Half of a two-blade rotor that turns anticlockwise seen from above, this blade swings freely on a 2.8 mm post, 5 mm from the rotor's axis, and flies out by its own spin. It is held in a gap 1.6 mm high beside a 4.2 mm boss on that axis, and the arm's top lies 4.6 mm below the middle of the gap; the disc may be up to 105 mm across. The pair must lift 26.5 g in hover at 8,000 rpm and runs at up to 10,600 rpm, in rooms where it will hit furniture, and 800,000 of this hand are needed a year.

Hover takes little power if the disc is large, so the blade reaches 42 mm from its post, for a disc of 94 mm. Its chord is widest, 13.2 mm, at 14 to 20 mm out. The pitch falls from 22° there to 15° at the tip, where the air meets it faster.

Polypropylene bends in a knock where a stiffer plastic would crack. The section is a cambered aerofoil up to 1.4 mm thick at the root. It keeps at least 0.75 mm over most of the chord, so that the mould fills, and thins to 0.3 mm at the edges. The mould parts along the twist.

The blade rises by up to 1.5 mm outward, which keeps its trailing edge about 2.2 mm over the arm. The eye is 5 mm across and 1.5 thick with a 3 mm bore. At full speed a 0.3 g blade pulls with about 10 N, or 10/(2 × 1.5) = 3.3 MPa beside the bore.

The model, in CadQuery:

```python
"""Blade A."""

import math
import cadquery as cq

HUB_W = 5
BLADE_POST = 2.8
BLADE_EYE_T = 1.5
BLADE_EDGE = 0.3
BLADE_WALL = 0.75
BLADE_CAMBER = 0.05
BLADE_ROWS = [(1.2, 2.1, -2.1, 0, 1.4, 0), (4.5, 2.6, -2.9, 7, 1.4, 0.1), (8.5, 3.9, -5.2, 19, 1.3, 0.6), (14, 5.4, -7.8, 22, 1.2, 1.3), (20, 5.4, -7.8, 21, 1.1, 1.5),
              (27, 4.7, -6.6, 19, 1, 1.5), (33, 3.7, -5.3, 17, 0.9, 1.5), (38.5, 2.3, -4, 16, 0.85, 1.5), (42, 0.2, -2.8, 15, 0.8, 1.5)]
AEROFOIL, BLADE_TAIL = [(0, 0), (0.07, 0), (0.18, 0.7), (0.35, 1), (0.6, 0.8), (0.82, 0.42), (1, 0)], 0.9


def tan(angle):
    return math.tan(math.radians(angle))


def camber_line(row):
    """The middle line of a blade section, from the leading edge back."""
    x, lead, trail, pitch, _, rise = row
    chord = lead - trail
    camber, places = BLADE_CAMBER * chord * min(1, pitch / 10), [*[lead - share * (chord - BLADE_TAIL) for share, _ in AEROFOIL], trail]
    return [cq.Vector(x, y, y * tan(pitch) + rise + camber * (4 * (lead - y) * (y - trail) / chord ** 2 - 0.5)) for y in places]


def make_blade_a():
    """It turns anticlockwise, seen from above. Its origin is the middle of its eye."""
    sections, stations = [], [*[share ** 0.7 for share, _ in AEROFOIL], 1.08]
    for row in BLADE_ROWS:
        thick = [BLADE_EDGE, *[BLADE_WALL + full * (row[4] - BLADE_WALL) for _, full in AEROFOIL[1:]], BLADE_EDGE]
        upper, lower = (
            cq.Edge.makeSpline([p + cq.Vector(0, 0, way * t / 2) for p, t in zip(camber_line(row), thick)], parameters=stations)
            for way in (1, -1)
        )
        sections.append(cq.Wire.assembleEdges([
            upper,
            cq.Edge.makeLine(upper.endPoint(), lower.endPoint()),
            lower,
            cq.Edge.makeLine(lower.startPoint(), upper.startPoint()),
        ]))
    hub = cq.Workplane("XY").circle(HUB_W / 2).extrude(BLADE_EYE_T / 2, both=True)
    eye = cq.Workplane("XY").circle((BLADE_POST + 0.2) / 2).extrude(BLADE_EYE_T, both=True)
    return cq.Workplane(obj=cq.Solid.makeLoft(sections)).union(hub).cut(eye)


result = make_blade_a()
```
